Please design the standing axle of a hub-motor wheel. All positions run from the tyre's middle, outward positive.

Inboard, the axle lies in a half-round cradle of 8 mm radius, from -76.5 to about -37. A steel plate closes the cradle from below with 30 kN. The plate must touch the axle before it touches the cradle's face, which is 6.2 mm from the axis. The plate's outer edge, at -37, is to locate the wheel. The frame's drip ledge arches on over the axle to -33.5, with the cradle's radius.

A 6003 bearing sits from -29.5 to -19.5 and a 6002 from 21.5 to 30.5. Both inner rings slide on. A 1 mm support ring and a wave washer, 0.5 mm when fitted, back the 6002. The stator's carrier has an 18 mm bore from -3.5 to 19.5 and takes a 6 x 6 x 14 key. The hub's wall begins at 32.

Four leads of 2.4 mm come in between the 6003 and the carrier, through an oval grommet for a 12 x 7 mm hole, and leave at the inboard end. The wheel load is 1,840 N at worst, the torque 15 N m. It runs in damp. 200,000 a year.

Everything goes on from one end or the other, so the diameters fall away from a 21 mm collar. The collar stands between the 6003 and the carrier and is the shoulder for both. Outward follow an 18.02 mm press seat and a 14.99 mm journal, inward a 16.99 mm journal and the 16 mm shank. The outer shoulder lies at 20, which leaves 1.5 mm for support ring and washer.

Four leads in a square need 5.8 mm, and with room to thread them the bore is 8.5 mm. It stops at the lead window, 12 x 7 mm, which I put in the thick collar.

The flat is 6.5 mm from the axis, so the plate presses the axle with 0.3 mm to spare. It ends at -37, against the plate's edge. That is also the weakest section: 1,840 N x 37 mm / 326 mm³ = 209 MPa. Normalised C45 bar of more than 16 mm yields at about 305 MPa, and the load doesn't rotate with the wheel.

The axle is turned from bar, the flat, window and keyseat are milled, then it is ground, blackened and oiled, as blackening alone doesn't keep rust off in the damp.

The model, in build123d:

```python
"""Axle, drawn about z, outward from the tyre's middle; +x is down, toward the plate.

WHEEL_X, LEDGE_X, AXLE_END and CLAMP_X count from the middle of the board, where the tyre's middle is at WHEEL_X.
"""

from build123d import *

WHEEL_X = 263.5
LEDGE_X = 230
AXLE_D, AXLE_FLAT, AXLE_END = 16, 6.5, 187
CLAMP_X = 204
CLAMP_SIZE = (45, 53, 8)
FLAT_END = CLAMP_X + CLAMP_SIZE[0] / 2  # the wheel is set by pushing the end of the axle's flat against the clamp
OUTER_BEARING, OUTER_BEARING_Z = (15, 20.4, 32, 9), 21.5  # 6002: bore, inner ring, outside, width
INNER_BEARING, INNER_BEARING_Z = (17, 22.8, 35, 10), -29.5  # 6003
JOURNAL_PLAY = 0.01
SEAT_GRIP = 0.02
SUPPORT_RING, WAVE_GAP = (15, 21, 1), 0.5  # DIN 988
AXLE_SHOULDER = OUTER_BEARING_Z - WAVE_GAP - SUPPORT_RING[2]
AXLE_BORE, AXLE_COLLAR, AXLE_SEAT, AXLE_SEAT_Z, AXLE_WINDOW = 8.5, 21, 18, -3.5, (-12, 12, 7)  # window for the leads: z, length, width
KEY, KEY_Z, KEYSEAT_W, KEYSEAT_DEEP = (6, 6, 14), 8, 5.98, 3.5  # DIN 6885 A


def box(x, y, z, mode=Mode.ADD):
    """Adds a block between the pairs x, y and z."""
    with Locations([tuple(sum(pair) / 2 for pair in (x, y, z))]):
        Box(*(abs(b - a) for a, b in (x, y, z)), mode=mode)


def turned(profile, axis=Axis.Z, mode=Mode.ADD):
    """Adds a closed profile revolved: (radius, z) about z, or (x, radius) about x. A third number rounds its corner."""
    with BuildSketch(Plane.XZ) as section:
        Polygon(*[corner[:2] for corner in profile], align=None)
        for u, v, radius in (corner for corner in profile if len(corner) == 3):
            fillet(section.vertices().sort_by_distance((u, v, 0))[0], radius)
    revolve(section.sketch, axis, mode=mode)


def axle_section():
    """The axle's outside (radius, z), from the end in the frame outward."""
    end, step, collar, tip = AXLE_END - WHEEL_X, LEDGE_X + 0.5 - WHEEL_X, INNER_BEARING_Z + INNER_BEARING[3], OUTER_BEARING_Z + OUTER_BEARING[3]
    shank, inner, ring, seat, outer = (d / 2 for d in (AXLE_D, INNER_BEARING[0] - JOURNAL_PLAY, AXLE_COLLAR, AXLE_SEAT + SEAT_GRIP, OUTER_BEARING[0] - JOURNAL_PLAY))
    shoulder, lead = AXLE_SHOULDER, 0.4
    return [(shank - lead, end), (shank, end + lead), (shank, step), (inner, step + 1), (inner, collar), (ring, collar), (ring, AXLE_SEAT_Z), (seat, AXLE_SEAT_Z),
            (seat, shoulder - lead), (seat - lead, shoulder), (outer, shoulder), (outer, tip - lead), (outer - lead, tip), (0, tip)]


end, (window_z, window_l, window_w) = AXLE_END - WHEEL_X, AXLE_WINDOW
with BuildPart() as axle:
    turned([(0, end)] + axle_section())
    turned([(0, end), (AXLE_BORE / 2 + 0.5, end), (AXLE_BORE / 2, end + 0.5), (AXLE_BORE / 2, window_z + window_l / 2), (0, window_z + window_l / 2 + 1.5)], mode=Mode.SUBTRACT)
    box((AXLE_FLAT, AXLE_D), (-AXLE_D, AXLE_D), (end, FLAT_END - WHEEL_X), Mode.SUBTRACT)
    for floor, z, long, wide in ((0, window_z, window_l, window_w), (AXLE_SEAT / 2 - KEYSEAT_DEEP, KEY_Z, KEY[2], KEYSEAT_W)):
        with BuildSketch(Plane.YZ.offset(floor)):
            with Locations((0, z)):
                SlotOverall(long, wide, rotation=90)
        extrude(amount=AXLE_COLLAR, mode=Mode.SUBTRACT)

result = axle.part
```
